- Washbasin that tops a cabinet. Coordinates: x from the middle, y out from the wall, z above the floor.
- Envelope 600 × 450 mm, rim at z 850, each within 5 mm.
- It rests on board edges at z 800: sides at x 280 to 295 (both hands), rails at y 0 to 15 and y 408 to 423. The rails reach 90 mm down.
- Tap: 48 mm square foot at y 72, in a 35 mm hole, clamped from below.
- Waste: G1 1/4 at y 215, 46 mm hole, 62 mm flange, clamped by a 60 mm washer. Its overflow slots lie 10 to 20 mm below the flange.
- At least 6 litres below the overflow, which must pass 6 L/min. A trim lines the overflow's opening and takes 2 mm all round.
- 1,000 N on the front edge.
- Hot water, soap, cleaners.
- 3,000 a year.

Gel-coated mineral resin, cast between two mould halves, holds the 600 mm width better than fired ceramic. Bowl walls are 13 mm, with drafted faces.

The front wall slopes at 40 degrees. At z 800 its outside is then at y 402, 6 mm behind the rail. The sides' 25 degrees would strike it. The bowl holds about 7.9 litres.

Sixteen ribs, 6 mm thick, stand on the sides and rails. Lugs under them drop 12 mm inside the boards with 1 mm of play and centre the basin.

The overflow slot is 44 × 11 mm at z 820. Lined, it is 40 × 7 mm and passes 6 L/min with 17 mm of head, so water stays below the tap deck at z 845. A rear side core forms the slot and a duct to the waste; a separate cover closes the duct's back.

A boss 68 mm across and 29 mm deep surrounds the waste. The duct narrows there, so the nut clamps mostly solid resin.

The model, in CadQuery:

```python
"""Basin, on the brief's axes but with y negative in front of the wall."""

import cadquery as cq
from math import cos, radians, sin, tan

WIDTH, DEPTH, HEIGHT = 600, 450, 850  # the wall is y = 0
BOARD = 15
CASE_W, CASE_D, CASE_TOP = 590, 425, 800
INNER_W = CASE_W - 2 * BOARD
RAIL_SETBACK = 2
RAIL_Y = -CASE_D + RAIL_SETBACK + BOARD / 2
WALL, SKIRT, DRAFT = 13, 11, 1
RIM, BASIN_R, BASIN_REAR_R, LIP_R = 23, 32, 4, 3
DECK_Z, DECK_Y = 845, -120
UNDER_DECK = DECK_Z - WALL
SIDE_SLOPE, REAR_SLOPE, BOWL_FRONT_R, BOWL_REAR_R = 25, 10, 24, 14
FRONT_SLOPE = 40  # clears the top rail
BOWL_Z, DISH_R, BOWL_FLOOR_R = 745, 2500, 12  # the floor is dished toward the waste
TAP_Y, TAP_HOLE = -72, 35
WASTE_Y = -215
WASTE_HOLE = 46
WASTE_SEAT = 63
SEAT_Z = 741
OVERFLOW_Z, SLOT_W, SLOT_H, SLOT_R = 820, 44, 11, 2.5
PAD_T, PAD_IN, PAD_YS, PAD_XS = 6, 22, range(-350, 0, 100), range(-210, 211, 140)  # ribs that stand on the sides and rails
SETTING_LUG, SETTING_PLAY, SETTING_LEAD = 12, 1, 5  # each has a lug that drops inside the carcass
ACCESS_W = 70  # gap in the rear skirt, for the overflow's side core
TRIM_T = 1.6
BOSS_D, BOSS_UNDER, BOSS_R = 68, 712, 2  # solid round the waste, it runs on up the bowl's back and holds the overflow's duct
DUCT_W, DUCT_H, DUCT_Z, DUCT_GAP, THROAT_W, THROAT_FLARE = 43, 102, 723, 11, 26, 10  # sizes at the waste's axis
DUCT_MID = DUCT_Z + DUCT_H / 2


def slope(degrees):
    return tan(radians(degrees))


def rear_wall(z, grow=0):
    """y of the bowl's rear wall at a height, or of a face that lies grow behind it."""
    return DECK_Y - (DECK_Z - z) * slope(REAR_SLOPE) + grow / cos(radians(REAR_SLOPE))


def flare(z, grow=0, angle=SIDE_SLOPE):
    """How far a sloping wall of the bowl lies inside the basin's outline at a height."""
    return RIM + (HEIGHT - z) * slope(angle) - grow / cos(radians(angle))


def tub(z0, z1, rear, grow, front_r, rear_r):
    """The room between the bowl's sloping walls; rear gives the rear wall's y at a height."""
    across = [(way * (WIDTH / 2 - flare(z, grow)), z) for way, z in ((1, z0), (1, z1), (-1, z1), (-1, z0))]
    along = [(rear(z0), z0), (rear(z1), z1), *[(flare(z, grow, FRONT_SLOPE) - DEPTH, z) for z in (z1, z0)]]
    return (
        cq.Workplane("XZ").polyline(across).close().extrude(2 * DEPTH)
        .intersect(cq.Workplane("YZ").polyline(along).close().extrude(WIDTH, both=True))
        .edges("not(|X or |Y)").edges("<Y").fillet(front_r)
        .edges("not(|X or |Y)").edges(">Y").fillet(rear_r)
    )


def bowl(grow):
    """The room in the bowl, grown all round by so much."""
    dish = cq.Workplane("XZ", origin=(0, WASTE_Y, BOWL_Z + DISH_R)).sphere(DISH_R + grow)
    return (
        tub(BOWL_Z - grow - 1, HEIGHT + LIP_R, lambda z: rear_wall(z, grow), grow, BOWL_FRONT_R + grow, BOWL_REAR_R + grow)
        .intersect(dish)
        .faces("%SPHERE").edges().fillet(BOWL_FLOOR_R + grow)
    )


def skirt(inset, z1, taper):
    """The basin's outline, set in by so much and raised to z1."""
    plan = (
        cq.Sketch()
        .rect(WIDTH - 2 * inset, DEPTH - 2 * inset)
        .vertices("<Y").fillet(BASIN_R - inset)
        .reset()
        .vertices(">Y").fillet(BASIN_REAR_R + 1)
        .reset()
    )
    return cq.Workplane("XY", origin=(0, -DEPTH / 2, CASE_TOP)).placeSketch(plan).extrude(z1 - CASE_TOP, taper=taper)


def rear_core(y, z, width, height, length):
    """A core with rounded corners that starts at y and widens toward the rear."""
    spread = length * slope(DRAFT)
    start = cq.Sketch().rect(width, height).vertices().fillet(SLOT_R).reset()
    end = cq.Sketch().rect(width + 2 * spread, height + 2 * spread).vertices().fillet(SLOT_R + spread).reset()
    return (
        cq.Workplane(cq.Plane((0, y, z), (1, 0, 0), (0, 1, 0)))
        .placeSketch(start, end.moved(cq.Location((0, 0, length))))
        .loft()
    )


def overflow_core(length):
    """The overflow slot, widening toward the rear."""
    return rear_core(rear_wall(OVERFLOW_Z) - TRIM_T, OVERFLOW_Z, SLOT_W, SLOT_H, length)


def skirt_gap(length):
    top = ACCESS_W / 2 - (UNDER_DECK - CASE_TOP) * slope(5)
    return (
        cq.Workplane("XZ")
        .polyline([(-ACCESS_W / 2, CASE_TOP), (ACCESS_W / 2, CASE_TOP), (top, UNDER_DECK), (-top, UNDER_DECK)])
        .close()
        .extrude(length)
    )


def pad(reach):
    """A rib that stands on a board of the carcass, whose inner face is x = 0, with a lug that leads the basin into place."""
    height = UNDER_DECK - CASE_TOP
    spread = height * slope(DRAFT)
    rib = (
        cq.Workplane("XY", origin=((reach - PAD_IN) / 2, 0, 0))
        .rect(PAD_IN + reach, PAD_T)
        .workplane(offset=height)
        .rect(PAD_IN + reach + 2 * spread, PAD_T + 2 * spread)
        .loft()
    )
    lug = (
        cq.Workplane("XY", origin=(-(PAD_IN + SETTING_PLAY) / 2, 0, 0))
        .rect(PAD_IN - SETTING_PLAY, PAD_T)
        .extrude(-SETTING_LUG, taper=2 * DRAFT)
        .faces("<Z").edges(">X").chamfer(SETTING_LEAD)
    )
    return rib.union(lug)


def place(part, angle, x, y):
    """Turns a pad about its upright axis and stands it on the carcass."""
    return part.rotate((0, 0, 0), (0, 0, 1), angle).translate((x, y, CASE_TOP))


DUCT_BACK = cq.Plane(
    (0, rear_wall(DUCT_MID, WALL + DUCT_GAP), DUCT_MID),
    (1, 0, 0),
    (0, cos(radians(REAR_SLOPE)), -sin(radians(REAR_SLOPE))),
)


def waste_boss():
    height = UNDER_DECK - BOSS_UNDER
    spread = height * slope(DRAFT)
    return (
        cq.Workplane("XY", origin=(0, WASTE_Y / 2, BOSS_UNDER))
        .slot2D(BOSS_D - WASTE_Y, BOSS_D, 90)
        .workplane(offset=height)
        .slot2D(BOSS_D - WASTE_Y + 2 * spread, BOSS_D + 2 * spread, 90)
        .loft()
        .faces("<Z").edges().fillet(BOSS_R)
        .cut(cq.Workplane(DUCT_BACK).rect(WIDTH, WIDTH).extrude(DEPTH))
    )


def duct_core(length):
    """The overflow's way down behind the bowl and forward to the waste, open to the rear."""
    wide = THROAT_W / 2 + length * slope(THROAT_FLARE)
    throat = (  # narrows, so that the waste's nut clamps solid resin
        cq.Workplane("XY", origin=(0, WASTE_Y, BOSS_UNDER))
        .polyline([(-THROAT_W / 2, 0), (THROAT_W / 2, 0), (wide, length), (-wide, length)])
        .close()
        .extrude(HEIGHT - BOSS_UNDER)
    )
    return rear_core(WASTE_Y, DUCT_MID, DUCT_W, DUCT_H, length).intersect(throat).cut(bowl(WALL))


def deck_edge():
    """What comes off the deck's front edge to round it."""
    half = radians((90 + REAR_SLOPE) / 2)
    reach = LIP_R / tan(half)
    gap = LIP_R / sin(half) - LIP_R
    low = DECK_Z - reach * cos(radians(REAR_SLOPE))
    return (
        cq.Workplane("YZ")
        .moveTo(DECK_Y, DECK_Z)
        .lineTo(rear_wall(low), low)
        .threePointArc((DECK_Y + gap * cos(half), DECK_Z - gap * sin(half)), (DECK_Y + reach, DECK_Z))
        .close()
        .extrude(WIDTH / 2 - RIM - BOWL_REAR_R - LIP_R, both=True)
    )


def make_basin():
    above = cq.Workplane("XY", origin=(0, 0, UNDER_DECK)).rect(2 * WIDTH, 4 * DEPTH).extrude(HEIGHT)
    basin = (
        skirt(0, HEIGHT, DRAFT)
        .cut(skirt(SKIRT, UNDER_DECK, 2 * DRAFT))
        .union(bowl(WALL).cut(above))
        .union(waste_boss())
    )

    board_pad = pad(BOARD - SKIRT / 4)
    rail_pad = pad(DEPTH + RAIL_Y + BOARD / 2 - SKIRT / 2)
    for way in (-1, 1):
        for y in PAD_YS:
            basin = basin.union(place(board_pad, 90 - 90 * way, way * INNER_W / 2, y))
    for x in PAD_XS:
        basin = basin.union(place(board_pad, 90, x, -BOARD))
        basin = basin.union(place(rail_pad, -90, x, RAIL_Y + BOARD / 2))

    deck = (
        tub(DECK_Z, HEIGHT + LIP_R, lambda z: -flare(z), 0, BOWL_FRONT_R, BOWL_REAR_R)
        .faces("<Z").edges().fillet(LIP_R)
    )
    return (
        basin
        .cut(bowl(0))
        .cut(deck)
        .faces(">Z").edges().fillet(LIP_R)
        .cut(deck_edge())  # rounds the deck's front edge
        .cut(overflow_core(2 * WALL))
        .cut(duct_core(TAP_Y - WASTE_Y))
        .cut(skirt_gap(2 * WALL))
        .cut(cq.Workplane("XY", origin=(0, TAP_Y, UNDER_DECK)).circle(TAP_HOLE / 2).extrude(WALL))
        .cut(cq.Workplane("XY", origin=(0, WASTE_Y, SEAT_Z)).circle(WASTE_SEAT / 2).extrude(WALL))
        .cut(cq.Workplane("XY", origin=(0, WASTE_Y, BOSS_UNDER)).circle(WASTE_HOLE / 2).extrude(SEAT_Z - BOSS_UNDER))
    )


result = make_basin()
```
